A drone's flight controller measures motion, so it has to be kept from the rotors' vibration, which is 62 Hz in hover. This piece carries it on four soft dampers.

Datum: the controller's centre.

- The controller is 54 x 39 x 17 mm, weighs 39 g and has a flat underside without holes. Sockets stand 3 mm out of all four sides, within 17 mm of each side's middle.
- The dampers' tops have M3 threads at x ±21, y ±24. Each damper weighs 2.5 g and has a stiffness of 0.2 N/mm.
- The controller should bounce at less than a third of the rotors' frequency.
- A hard landing loads the piece with about 34 N.
- Indoors under a canopy, up to about 50 °C. 50 a year.

Four dampers give 0.8 N/mm. To stay under 62 / 3 = 20.7 Hz, the mass on them must be at least 800 / (2π x 20.7)² = 47 g, so a metal tray helps here.

A 60 mm square of 1.5 mm 6061 weighs 12 g. With the controller and half the dampers that makes 56 g and 19 Hz. It is laser cut, deburred and anodised.

The controller is held by foam tape. The 3.4 mm screw holes lie beyond its long sides, so the screws can be reached with it in place, and 4.3 mm of metal is left outside them.

A 26 mm hole in the middle leaves 34 mm of width. Even with the whole 34 N at the centre of a 48 mm span, the stress is 34 x 48/4 / (34 x 1.5²/6) = 32 MPa.

The part in build123d (millimetres):

```python
"""Avionics tray. Origin: the middle of its underside, straight below the controller's centre."""

from build123d import *

SHEET = 1.5
M3_CLEAR = 3.4
PLATE_R = 6
FC_DAMPER = (42, 48)
FC_TRAY = 60
PAYLOAD_EYE = 26


def corners(dx, dy, x=0):
    return [(x + i * dx / 2, j * dy / 2) for i in (-1, 1) for j in (-1, 1)]


FC_DAMPERS = corners(*FC_DAMPER)

with BuildPart() as tray:
    with BuildSketch():
        RectangleRounded(FC_TRAY, FC_TRAY, PLATE_R)
        Circle(PAYLOAD_EYE / 2, mode=Mode.SUBTRACT)
        with Locations(FC_DAMPERS):
            Circle(M3_CLEAR / 2, mode=Mode.SUBTRACT)
    extrude(amount=SHEET)

result = tray.part
```
